- Stands between the floor plate and the bed of a small press, under the bed's rear edge, and carries the motor of a height adjustment. One per press, 20 a year.
- Datum: x from the die centre, z from the floor plate's underside.
- Floor plate: top at z 10, M5 screws from below at x −160 and 45.
- Bed: underside at z 64, x −187 to 68, M8 screws from above at x −20 and 45.
- Motor, on the outer face: 42 mm square, pilot 22, four M3 threads 4.5 deep at 31 x 31. Its screw passes inward at x −56, z 38.
- Proximity switch, M8 x 1 barrel, parallel to that screw at x −20, z 28.
- Loads: 0.4 kN of the press's weight down from the bed, 500 N along the screw.

A plain bar of S235, 255 x 54 x 20 mm, does this job. It runs the bed's full length, so the 0.4 kN spread to less than 0.1 N/mm². The height fixes the bed's level, so the piece is milled from a block.

Twenty millimetres leave room for M5 threads below and M8 threads above in the middle of the edge. The M8 hole at x −20 ends 12 mm above the switch's hole.

The motor's threads are in its own flange, so its screws must come from the inner face. Their counterbores are 8 mm deep. That leaves 12 mm of wall, and an M3 x 16 screw then enters the motor by 4 mm, just short of its 4.5 mm thread. A 22.1 mm bore centres the pilot. The switch screws straight into a through thread, so its distance can be set from outside.

The part in CadQuery (millimetres):

```python
"""Press rear wall."""

import cadquery as cq

PITCH = {3: 0.5, 4: 0.7, 5: 0.8, 6: 1, 8: 1.25, 10: 1.5, 12: 1.75, 16: 2}
CLEAR = {3: 3.4, 4: 4.5, 5: 5.5, 6: 6.6, 8: 9, 10: 11, 12: 13.5}
COUNTERBORE = {3: 6.5, 4: 8, 5: 10, 6: 11, 8: 15, 10: 18, 12: 20}
LEAD_IN = 0.5
PRESS_X = (-187, 68)
PRESS_WALL = 20
PRESS_FLOOR = 10
BED_Z = (64, 89)
WALL_SCREW_X = (-160, 45)
BED_SCREW_X = (-20, 45)
WEDGE_X = -56
WEDGE_Z = 38
WEDGE_HOME = (-20, 28)
NEMA17 = (42.3, 68, 22, 15.5)


def tapped(part, plane, points, m, depth):
    """Blind threads; the core hole goes three pitches deeper."""
    return (
        part.copyWorkplane(plane)
        .pushPoints(points)
        .cboreHole(round(m - PITCH[m], 1), m, depth, depth + 3 * PITCH[m])
    )


def press_wall():
    wall = cq.Workplane("XY", origin=(sum(PRESS_X) / 2, 0, PRESS_FLOOR)).box(
        PRESS_X[1] - PRESS_X[0],
        PRESS_WALL,
        BED_Z[0] - PRESS_FLOOR,
        centered=(True, True, False),
    )
    # The YX plane faces down, with its local y along the wall
    underside = cq.Workplane("YX", origin=(0, 0, PRESS_FLOOR))
    top = cq.Workplane("XY", origin=(0, 0, BED_Z[0]))
    wall = tapped(wall, underside, [(0, x) for x in WALL_SCREW_X], 5, 13)
    return tapped(wall, top, [(x, 0) for x in BED_SCREW_X], 8, 16)


def make_press_rear_wall():
    back = cq.Workplane("ZX", origin=(0, PRESS_WALL / 2, 0))
    front = cq.Workplane("XZ", origin=(WEDGE_X, -PRESS_WALL / 2, WEDGE_Z))
    bore = NEMA17[2] + 0.1
    return (
        press_wall()
        # Motor seat with a lead-in
        .copyWorkplane(back)
        .pushPoints([(WEDGE_Z, WEDGE_X)])
        .cskHole(bore, bore + 2 * LEAD_IN, 90)
        # Motor screws
        .copyWorkplane(front)
        .rarray(2 * NEMA17[3], 2 * NEMA17[3], 2, 2)
        .cboreHole(CLEAR[3], COUNTERBORE[3], 8)
        # Wedge switch
        .copyWorkplane(back)
        .pushPoints([(WEDGE_HOME[1], WEDGE_HOME[0])])
        .hole(8)
    )


result = make_press_rear_wall()
```
